With the bezel off, this part still keeps fingers from 48 V plugs and holds two 11 kg cartridges in. Office staff remove it by hand, without tools. Indoors, IP20: no gap may pass a 12.5 mm finger.

Millimetres: x from mid-width, z from the case's underside, y back from the case's front edge.

- Front frame: rail z 69 to 84.6, M4 threads x ±60, z 76.7; jambs beyond x ±209.8.
- Floor: top z 1.2; upright tab x ±5.5, 13.8 high, M4 thread z 9.
- Cartridge grips: y 1. Tipped on its nose: 2 x 11 x 9.81 = 216 N.
- Bezel: inside height z 2.5 to 84, but 4.2 to 82.3 at x 66.5 to 190; grille x -200 to 66. Latches sweep x ±204 to ±212, z 27 to 59. Pegs, 5.6 wide, pass at x ±205, z 76.75; upside down they arrive at z 9.75 and must be stopped.

Battery gas needs 0.6 cm² of opening. Make 4,000 a year.

Two heavy cartridges may lean on this cover, so it is 1.2 mm steel DC01, turret punched, bent and powder coated. Three 6.4 mm holes take captive hand screws, which need no tool and cannot be lost. Small tongues at the top and bottom edges leave about 3 mm of metal beyond these holes.

The main width is 400 mm, which leaves the latches and pegs free. The gap to each jamb is 9.8 mm, too narrow for a finger. Low down, at z 9 to 20, tabs reach out to x ±209. There they block the pegs of a bezel that is upside down.

The lower edge is held only at its middle, so a 10 mm flange bent rearward stiffens it. The flange is cut away for 22 mm round the floor's tab.

Eighteen slots of 24 x 4 mm make 18 x 0.93 = 16.7 cm². The rail covers the top 4 mm of the upper nine, and the grips stand 1 mm behind some of them, but the lower nine alone give 9 x 0.93 = 8.4 cm² for gas. All lie at x 122 to 190, beyond the grille's end, so nothing pushed straight through the grille enters them.

The part in FreeCAD (millimetres):

```python
"""Battery cover. The case's front edge, y = 0 in the brief, is y = 32 here."""

import math

import FreeCAD as App
import Part
from FreeCAD import Vector

T = 1.21
FRONT = 32  # the case's front edge
PEG_X = 205
HAND_SCREWS = [(-60, 76.7), (60, 76.7), (0, 9)]
BACKWARD = Vector(0, 1, 0)


def block(x, y, z):
    """A box between the given faces."""
    return Part.makeBox(x[1] - x[0], y[1] - y[0], z[1] - z[0], Vector(x[0], y[0], z[0]))


def angle_sheet(back, top, foot, end, start_x, end_x, t=T):
    """Sheet folded once, from the top down its middle line y = back, then along z = foot to y = end."""
    radius = 1.5 * t
    cy, cz = back + radius, foot + radius
    outer, inner = radius + t / 2, radius - t / 2

    def point(y, z):
        return Vector(start_x, y, z)

    def bend(r):
        d = r * math.sqrt(0.5)
        return Part.Arc(point(cy - r, cz), point(cy - d, cz - d), point(cy, cz - r)).toShape()

    profile = Part.Wire([
        Part.LineSegment(point(cy - outer, top), point(cy - outer, cz)).toShape(),
        bend(outer),
        Part.LineSegment(point(cy, cz - outer), point(end, cz - outer)).toShape(),
        Part.LineSegment(point(end, cz - outer), point(end, cz - inner)).toShape(),
        Part.LineSegment(point(end, cz - inner), point(cy, cz - inner)).toShape(),
        bend(inner).reversed(),
        Part.LineSegment(point(cy - inner, cz), point(cy - inner, top)).toShape(),
        Part.LineSegment(point(cy - inner, top), point(cy - outer, top)).toShape(),
    ])
    return Part.Face(profile).extrude(Vector(end_x - start_x, 0, 0))


def hole(x, z, d):
    return Part.makeCylinder(d / 2, 3 * T, Vector(x, FRONT - 2 * T, z), BACKWARD)


def slot(x, z, length, width):
    """An upright slot through the front."""
    r = width / 2
    h = length / 2 - r

    def point(dx, dz):
        return Vector(x + dx, FRONT - 2 * T, z + dz)

    outline = Part.Wire([
        Part.LineSegment(point(r, -h), point(r, h)).toShape(),
        Part.Arc(point(r, h), point(0, h + r), point(-r, h)).toShape(),
        Part.LineSegment(point(-r, h), point(-r, -h)).toShape(),
        Part.Arc(point(-r, -h), point(0, -h - r), point(r, -h)).toShape(),
    ])
    return Part.Face(outline).extrude(BACKWARD * (3 * T))


y, foot = FRONT - T / 2, 5.8
cover = angle_sheet(y, 81.5, foot, FRONT + 10, -200, 200)
cover = cover.cut(block((-11, 11), (FRONT - 2 * T, FRONT + 11), (0, foot + 3)))
cover = cover.multiFuse([
    block((-8, 8), (FRONT - T, FRONT), (3, foot + 3)),
    block((-65.5, 65.5), (FRONT - T, FRONT), (80, 83)),
    block((-PEG_X - 4, PEG_X + 4), (FRONT - T, FRONT), (foot + 3, 20)),  # bars the pegs of a bezel that is upside down
]).removeSplitter()

cutters = [hole(x, z, 6.4) for x, z in HAND_SCREWS]
cutters += [slot(x, z, 24, 4) for x in range(124, 190, 8) for z in (24, 61)]
cover = cover.cut(cutters)

result = cover.removeSplitter()
Part.show(result)
```
